An upright PVC housing, 60.3 mm in diameter with a 1.5 mm rubber liner behind it, has to be held against the flat leg of a bracket. The leg's face is 43 mm from the housing's axis, 33 mm high and 40 mm wide, with the axis 14 mm from its front edge.

The housing is strapped on by a steel band, 12.7 x 0.6 mm, that must pass through your part at mid-height. Two M4 studs, 10.5 mm above and below mid-height, go through the leg. They are fixed flush in a steel plate of 33 x 16 x 2 mm, which your part has to house and which clamps it. Their nuts are on the far side of the leg, since no tool reaches behind the housing.

The part carries the housing's weight and a knock of 289 N, sideways at the axis. It lives in sea water. Ten a year.

A curved band slot crossing in front of a T-slot is awkward to mill but simple to print, so this is PA12, printed upright.

The seat has a radius of 31.65 mm, for housing and liner. The body is 20 mm wide there and 26 at the leg. That wider base steadies it: the knock pulls each stud with 289 × 43 / 13 / 2 = 478 N.

The stud plate slides into the T-slot from below, with 0.3 mm of play, and clamps a 2.7 mm floor to the leg. The studs run in a 4.5 mm slot whose closed upper end hangs on the upper stud, so weight can't pull the saddle off.

The band's slot is 1.5 x 13.5 mm and curves round a web, so the band isn't kinked. Only 1 mm of plastic separates it from the T-slot at the middle. That is the thinnest spot and needs a trial.

The part in OpenSCAD (millimetres):

```openscad
// Saddle. It carries the housing. Its stud plate slides in from below and clamps it to the bracket's leg; the slot's end hangs on the upper stud.

$fn = 192;
eps = 0.01;

PIPE_D = 60.3;  // 2 inch
AXIS_X = 143;
BRACKET_H = 33;
FOOT_L = 50;
BRACKET_X = 50;
LEG_X = BRACKET_X + FOOT_L;
STAND_OFF = AXIS_X - LEG_X;
SADDLE_W = 20;
LINER_T = 1.5;
SADDLE_R = PIPE_D / 2 + LINER_T;
SADDLE_BACK_W = 26;
SADDLE_BACK = 37;
SADDLE_TAPER = 32;
SADDLE_STUD_D = 4;
SADDLE_HOLE = 4.5;
SADDLE_STUD_ZS = [-10.5, 10.5];
SADDLE_FLOOR = 2.7;
STUD_PLATE_W = 16;  // it spreads the pull of its two studs, 1.25 kN each when tightened, over the plastic: 6.4 MPa
STUD_PLATE_T = 2;
GUIDE_PLAY = 0.3;
SLOT_X = 35.5;  // the band runs round a curved web in the saddle
SLOT_R = 14;
SLOT_W = 1.5;
SLOT_H = 13.5;

// About the pipe's axis: the seat, the slot for the band, and a back that stands off the bracket's leg by play.
module saddle_block(play) {
    side = [
        [0, SADDLE_W / 2],
        [-SADDLE_TAPER, SADDLE_W / 2],
        [-SADDLE_BACK, SADDLE_BACK_W / 2],
        [play - STAND_OFF, SADDLE_BACK_W / 2]
    ];
    difference() {
        linear_extrude(BRACKET_H, center = true)
            difference() {
                polygon(concat(side, [for (i = [len(side) - 1 : -1 : 0]) [side[i][0], -side[i][1]]]));
                circle(SADDLE_R);
            }
        translate([SLOT_R - SLOT_X, 0, 0])
            linear_extrude(SLOT_H, center = true)
                difference() {
                    circle(SLOT_R + SLOT_W);
                    circle(SLOT_R);
                }
    }
}

slot_end = SADDLE_STUD_ZS[1] - (SADDLE_HOLE - SADDLE_STUD_D) / 2;

difference() {
    saddle_block(0);

    translate([SADDLE_FLOOR - STAND_OFF, -STUD_PLATE_W / 2 - GUIDE_PLAY, -BRACKET_H / 2 - eps])
        cube([STUD_PLATE_T + GUIDE_PLAY, STUD_PLATE_W + 2 * GUIDE_PLAY, BRACKET_H + 2 * eps]);

    translate([-STAND_OFF - eps, 0, 0])
        rotate([90, 0, 90])
            linear_extrude(SADDLE_FLOOR + 2 * eps)
                hull()
                    for (z = [-BRACKET_H / 2, slot_end])
                        translate([0, z])
                            circle(d = SADDLE_HOLE);
}
```
